- Purpose: stops the curved door of a barrel cabinet flush with the wall, on the latch side. 150 a year.
- Datum: the edge of the wall stave beside the door, at mid-height.
- The stave's inner face is an arc of 147.5 mm radius in plan. The stave is oak, 18 mm thick, and runs back more than 60 mm from its edge.
- The door's edge is 2 mm from the datum, and its inner face continues the line of the stave's.
- Load: 100 N when the handle is pushed with the door shut, taken wholly here, tending to prise the stop off the stave.
- Bottles are lifted past it, so it should stay small.

The stop is a short cantilever off the stave. It reaches 12 mm past the edge, which puts 10 mm behind the door. With 100 N at its tip, a section 20 mm high and 10 mm thick sees 100 × 12/(20 × 10²/6) = 3.6 MPa, little for oak with the grain along its length.

The rest, about 45 mm, lies against the stave. It is routed to the same curve, so that the glue joint closes. Two 3 × 20 mm screws back up the glue. The nearer one, about 33 mm from the far end, would see 100 × 57/33 = 173 N if it worked alone, on 10 mm of thread.

The holes are 3.2 mm and countersunk, so nothing stands proud to catch a bottle.

The part in CadQuery (millimetres):

```python
"""Door stop.

The origin is the centre of the stave's arc, at mid-height: z is up, -y points out through the wall and +x toward the door.
The datum, the stave's edge, lies 11.7 degrees from -y toward +x, measured at the inner face.
"""

from math import cos, radians, sin, sqrt
import cadquery as cq

WIDTH = 450
DEPTH = 350
HEIGHT = 488
DRAW_IN = 33
FLAT_ANGLE = 18
SIDE_STAVES = 5
WALL = 18
STOP_ANGLES, STOP_SCREW_ANGLES, STOP_H, STOP_T = (-20, 2), (-15, -7), 20, 10  # angles in degrees from a line 7 mm past the datum edge, toward the door
STOP_SCREW = (3, 20)


def oval_arcs(length, width, angle):
    """Radii of the flat and the tight arcs of a four-centre oval, and their centres' y and x."""
    s, c = sin(radians(angle)), cos(radians(angle))
    between = (length - width) / 2 / (s + c - 1)
    tight = length / 2 - between * s
    return tight + between, tight, between * c, between * s


def sag(z, depth=0):
    """How far inside the bilge the wall lies at height z, at a depth under its face."""
    return BOW_R - sqrt((BOW_R - depth) ** 2 - z**2)


END = HEIGHT / 2
BOW_R = (END**2 + DRAW_IN**2) / (2 * DRAW_IN)
TIGHT_R = oval_arcs(WIDTH, DEPTH, FLAT_ANGLE)[1]
SIDE_HALF = (90 - FLAT_ANGLE) / SIDE_STAVES
STOP_R = TIGHT_R - sag(STOP_H / 2, WALL)

HOLE_R = STOP_SCREW[0] / 2 + 0.1
HEAD_R = STOP_SCREW[0] + 0.2
HEAD_Y = -(TIGHT_R - WALL - STOP_T)

# countersunk screw hole, running outward along -y
screw_hole = (
    cq.Workplane("XY")
    .polyline([
        (0, HEAD_Y + STOP_T),
        (HEAD_R, HEAD_Y + STOP_T),
        (HEAD_R, HEAD_Y),
        (HOLE_R, HEAD_Y - (HEAD_R - HOLE_R)),
        (HOLE_R, HEAD_Y - 2 * STOP_T),
        (0, HEAD_Y - 2 * STOP_T),
    ])
    .close()
    .revolve(360, (0, 0), (0, 1))
)

part = (
    cq.Workplane("YZ")
    .center(0, 0)
    .moveTo(-STOP_R + STOP_T / 2, 0)
    .rect(STOP_T, STOP_H)
    .revolve(STOP_ANGLES[1] - STOP_ANGLES[0], (0, 0), (0, 1))
    .rotate((0, 0, 0), (0, 0, 1), SIDE_HALF + STOP_ANGLES[0])
)
for a in STOP_SCREW_ANGLES:
    part = part.cut(screw_hole.rotate((0, 0, 0), (0, 0, 1), SIDE_HALF + a))

result = part
```
